Four wires run through the hollow output shaft of a robot wrist joint, two of Ø2 and two of Ø1.2 mm. They must turn with the shaft at its mouth, so that they twist further in, over a free length of 110 mm, and don't rub on the edge. The joint turns a full turn each way. The mouth is a Ø9 bore in a flat face; screw heads around it leave Ø16 free. The wires already carry ferrules and plugs that are wider than the bore's share for each wire, so they can't be threaded through small holes. Some gear grease may be near. Three are used in an arm, 1800 a year.

Plugs on the wires rule out closed holes. The grommet has four holes in a row and one 0.5 mm slit that runs through them all to the outside, so each wire is laid in from the side.

The body is Ø9.6 in a Ø9 bore. Pressing it in shortens its circumference by about 1.9 mm, which shuts the slit and grips the wires. The holes are as large as the wires themselves, so that squeeze does the holding.

The gripping floor is 3 mm thick and lies 4 mm inside the mouth, at the bottom of an open cup with a 1.1 mm wall. A Ø13 rim, 1 mm thick, stops on the flat face, clear of the screw heads, and covers the metal edge.

NBR is moulded in this shape without machining, bears grease and is soft enough to open by hand.

CAD program (build123d, mm):

```python
"""Small grommet."""

from dataclasses import dataclass
from build123d import *

TIGHT = 0.01
CIRCLIP = {20: (19, 1.2), 25: (23.9, 1.2), 30: (28.6, 1.5)}  # DIN 471: diameter of the groove, thickness
LEAD_IN = 0.5
WASHER = {3: (7, 0.5), 4: (9, 0.8), 6: (12, 1.6)}  # ISO 10644, captive on a hexagon screw: diameter, thickness
BAND_SQUEEZE = 0.15
RING_PLAY, LIP_LAP = 0.4, 1  # the sliding ring's lip reaches under the band and onto the gear
BEARING_W = 7
SHAFT_BEARING_W = 5
DIAPHRAGM_T, SPIGOT_W, SPIGOT_GAP = 0.6, 1.5, 0.5  # of the flexspline; the front flange's spigot is a narrow ring at its fixed edge
CAM_WEB = 3.5
REAR_SPIGOT = 3.5
REAR_BOSS = 1.5
FRICTION_T, FLAT_DEPTH = 1, 0.8  # friction washers, and the two flats of the rotor shaft that drive them
SHIM_T = 0.5
STAR_T = 2
STAR_DROP = 12
SLEEVE_D = 9
CARRIER_T = 6
BOARD_T = 1.6
BOARD_POST = 18
DISC_T = 1
DISC_GAP = 1.5
RING_HUB_L = 5
RING_L = 4
SENSOR_W = 7
READER_REACH = 8.5
READER_GAP = 0.5
GROMMET_CUP, GROMMET_FLOOR, GROMMET_RIM, GROMMET_SQUEEZE, GROMMET_SLIT = 4, 3, 1, 0.6, 0.5
SIGNAL_D = 1.2


@dataclass(unsafe_hash=True)
class Size:
    """One size of joint module. Its axis is z, with the output toward -z; the side port points along +x from the origin."""

    name: str
    # skin
    barrel_d: float
    neck_d: float  # side port, nose and rings
    nose: float  # to the housing's output end
    out: float  # to the edge of the next link
    port: float  # to the edge of the side port
    top: float  # to the top of the cap
    rim: float  # to the middle of the slanted rim
    bead: tuple  # along the rim: how far it stands out, width
    blend: float  # between barrel and port
    arch: float  # to the crown of the arched step
    cap_round: float
    grooves: tuple  # in the cap: pitch, width, number to each side
    ring_w: float
    lip_t: float  # of that ring
    # coupling
    skirt: float
    coupling_circle: float
    coupling_screw: tuple
    eye_d: float
    pocket_rings: tuple  # inner and outer radius of each ring of pockets in the port
    # gear unit
    gear: int
    ratio: int
    torque: tuple  # N m that the gear bears as a mean, and as a repeated peak
    gear_d: float
    pilot: tuple  # round the circular spline: depth of the output flange's recess, height of its lip
    spline: tuple  # circular spline: diameter, width
    cross: tuple  # crossed roller bearing: bore, width
    flex: tuple  # flexspline: diameter, thickness of its rim
    gear_circle: float
    gear_screw: tuple
    gear_head: str  # low enough to leave the spanner its room
    output_circle: float
    output_screw: tuple
    o_ring: float
    # motor
    stator_d: float
    magnet: tuple  # bore, outside
    stack: float
    end_turns: float
    shaft_d: float
    shaft_bore: float
    bearing: str
    front_t: float
    rear_t: float
    tube: tuple  # output shaft: diameter, wall
    shaft_bearing: tuple  # name, outside diameter
    inner_seal_d: float
    # brake, encoders and board
    cavity_d: float
    star: tuple  # brake plate: height over the rear flange, diameter across its valleys
    disc_spring: tuple  # of the slip clutch: outside, bore, thickness, free height, number nested, deflection
    disc_d: float
    code_ring_d: float
    code_marks: tuple  # lines of the disc, poles of the ring: all sizes have the pitch that their read heads are made for
    skirt_d: float
    carrier_screw: int  # length
    post_circle: float
    post_angles: tuple
    post_m: float
    cap_post: float
    block_y: float  # of the heat block under the MOSFETs; the small drive needs none
    wire_d: float  # of the power wires at the port
    shaft_wire_d: float  # and in the output shaft
    grip_d: float  # neck of the board grommet
    terminal: tuple  # pitch, height of the wire over the board, distance from the board's notch, and of the other terminal from the axis
    motor_socket: tuple  # middle of its pins
    phase_pitch: float  # in that socket
    phase_way: tuple  # the phase wires rise at this x, to this height over the board
    hall_way: tuple  # angle at which the Hall cable rises, and the way that its socket faces

    def __post_init__(self):
        # levels along the axis, from the output to the cap
        self.z_face = -self.out - self.skirt
        self.z_spline = -self.out - self.pilot[0]
        self.z_inner = self.z_spline + self.spline[1]
        self.z_flex = self.z_inner + self.cross[1] + 1
        self.z_gear = self.z_flex + self.flex[1]
        self.z_shoulder = self.z_gear + self.front_t
        self.z_shaft = self.z_spline + 4 + CAM_WEB
        self.z_front_bearing = self.z_gear + 0.5
        self.z_stack = self.z_front_bearing + BEARING_W + 1.5 + self.end_turns
        self.z_step = self.z_stack + self.stack
        self.z_rear_bearing = self.z_step + self.end_turns + 1.5
        self.z_rear_seat = self.z_rear_bearing + REAR_SPIGOT
        self.z_rear = self.z_rear_seat + self.rear_t
        self.z_star = self.z_rear + REAR_BOSS + self.star[0]
        _, bore, t, free, nested, deflection = self.disc_spring
        self.z_brake = self.z_star - FRICTION_T - (free + (nested - 1) * t - deflection)
        self.z_flats = self.z_star - FRICTION_T - 0.5
        self.z_clip = self.z_star + STAR_T + FRICTION_T + SHIM_T
        self.z_carrier = self.z_star + STAR_DROP
        self.z_shaft_end = self.z_carrier - DISC_GAP - DISC_T
        self.z_deck = self.z_carrier + CARRIER_T
        self.z_shaft_bearing = self.z_deck - SHAFT_BEARING_W
        self.z_tube_end = self.z_deck + RING_HUB_L + RING_L + 1
        self.z_board = self.z_deck + BOARD_POST
        self.z_cap_boss = self.z_board + BOARD_T + self.cap_post
        # diameters and radii that follow from the others
        self.spanner_gap = self.z_inner + self.out  # holds the heads of the gear's screws over those of the coupling
        self.flex_rim_d, self.gear_spigot = self.spline[0] + 1, self.flex[1] - DIAPHRAGM_T - SPIGOT_GAP  # the front flange's spigot in the flexspline's rim
        self.bearing_d = self.shaft_d + 12
        self.relief = min(self.bearing_d + 7, self.flex[0] - 3), self.flex_rim_d - 2 * SPIGOT_W  # in the front flange, behind the diaphragm
        self.seal_d = self.shaft_d + 7
        self.brake_d = int(bore)
        self.flats = self.brake_d - 2 * FLAT_DEPTH
        self.clip_groove, self.clip_t = CIRCLIP[self.brake_d]
        self.cam_circle = (self.shaft_d + self.shaft_bore) / 2
        self.tube_d, self.tube_bore = self.tube[0] - TIGHT, self.tube[0] - 2 * self.tube[1]
        self.hub_d, self.hub_circle, self.hub_sleeve = self.tube[0] + 18, self.tube[0] + 10, self.tube[0] + 3
        self.step_d = self.stator_d - 4
        self.deck_d = self.cavity_d - 3  # rear flange, carrier and board
        self.chamber_d = self.disc_d + 2
        self.pin_r = self.chamber_d / 2 + 1.5 + SLEEVE_D / 2
        self.star_d = 2 * self.pin_r + 2
        self.guard_d = self.star_d + 2
        self.carrier_circle = self.skirt_d + 6
        self.head_r = (self.chamber_d - SENSOR_W) / 2 - 0.2
        self.reader_r = self.code_ring_d / 2 + READER_GAP + READER_REACH
        self.lead_r = self.stator_d / 2 - 4  # the motor's leads rise here, on the -y side
        self.wire_r = self.cavity_d / 2 - 2 - self.wire_d / 2  # the harness rises here, on the +x side
        self.notch_r = self.wire_r - self.wire_d - 1.5
        self.band_w = self.out - self.nose - self.ring_w
        self.band_free = round(self.band_w / (1 - BAND_SQUEEZE), 1)
        self.lip_d, self.lip_l = self.gear_d + RING_PLAY + 2 * self.lip_t, self.spanner_gap + LIP_LAP - self.ring_w
        self.sink = WASHER[self.coupling_screw[0]][1]  # of a flange's keyhole face: the washers end flush with the port's edge
        self.z_locating = -(self.skirt + self.sink) / 2  # from that edge
        self.coupling_grip = self.coupling_screw[1] - self.skirt
        self.phase_d = self.wire_d - 0.4
        self.rear_screw = (self.post_m, {3: 12, 4: 16}[self.post_m])


SMALL = Size(
    "Small", barrel_d=88.5, neck_d=87, nose=50, out=62.5, port=55, top=64, rim=40, bead=(1.8, 6), blend=6, arch=25,
    cap_round=5, grooves=(), ring_w=6, lip_t=1,
    skirt=7, coupling_circle=70, coupling_screw=(3, 14), eye_d=7.5, pocket_rings=((20, 30.5),),
    gear=17, ratio=101, torque=(51, 70), gear_d=80, pilot=(0, 1.5), spline=(60, 6.5), cross=(47, 17), flex=(43, 2),
    gear_circle=74, gear_screw=(3, 30), gear_head="ISO7380", output_circle=54, output_screw=(3, 16), o_ring=63,
    stator_d=60, magnet=(30, 38), stack=14, end_turns=5, shaft_d=25, shaft_bore=14, bearing="6805", front_t=4, rear_t=5,
    tube=(12, 1.5), shaft_bearing=("6801", 21), inner_seal_d=16,
    cavity_d=80, star=(3, 29), disc_spring=(34.6, 20.4, 0.4, 1.1, 2, 0.45), disc_d=36, code_ring_d=24, code_marks=(1200, 48),
    skirt_d=62, carrier_screw=25, post_circle=69, post_angles=(60, 180, 300), post_m=3, cap_post=8,
    block_y=None, wire_d=2, shaft_wire_d=2, grip_d=9, terminal=(5, 3.5, 11, 24),
    motor_socket=(4.5, -31.3), phase_pitch=3.96, phase_way=(-16, 4), hall_way=(333, 0))


def half_section(*corners):
    """The sketch of a turned shape. A corner is (diameter, z), or (diameter, z, chamfer)."""
    spots = [Vector(c[0] / 2, c[1]) for c in corners]
    points = []
    for k, (corner, p) in enumerate(zip(corners, spots)):
        sides = (spots[k - 1], spots[(k + 1) % len(spots)])
        points += [p + (q - p).normalized() * corner[2] for q in sides] if len(corner) > 2 else [p]
    with BuildSketch(Plane.XZ) as sketch:
        with BuildLine():
            Polyline(*points, close=True)
        make_face()
    return sketch.sketch


def abreast(k, d):
    """Offset of wire k where the two power wires and the two of the bus lie side by side."""
    widths = [d + 0.1, d + 0.1, SIGNAL_D + 0.1, SIGNAL_D + 0.1]
    return sum(widths[:k]) + widths[k] / 2 - sum(widths) / 2


def wire_holes(j, reach, pinch=0):
    """The four holes of a grommet, and the slit through which the wires are laid in."""
    with BuildSketch() as holes:
        for k, d in enumerate((j.shaft_wire_d, j.shaft_wire_d, SIGNAL_D, SIGNAL_D)):
            with Locations((0, abreast(k, j.shaft_wire_d))):
                Circle((d - pinch) / 2)
        with Locations((0, abreast(0, j.shaft_wire_d))):
            Rectangle(GROMMET_SLIT, reach, align=(Align.CENTER, Align.MIN))
    return holes.sketch


j = SMALL

cup, seat, rim, end = j.tube_bore - 1.6, j.tube_bore + GROMMET_SQUEEZE, j.tube[0] + 1, -GROMMET_CUP - GROMMET_FLOOR
with BuildPart() as part:
    revolve(half_section((0, end), (seat, end, LEAD_IN), (seat, 0), (rim, 0), (rim, GROMMET_RIM, 0.3), (cup, GROMMET_RIM, LEAD_IN),
                         (cup, -GROMMET_CUP), (0, -GROMMET_CUP)), Axis.Z)
    extrude(Pos(0, 0, end) * wire_holes(j, rim), GROMMET_RIM - end, mode=Mode.SUBTRACT)

result = part.part
```
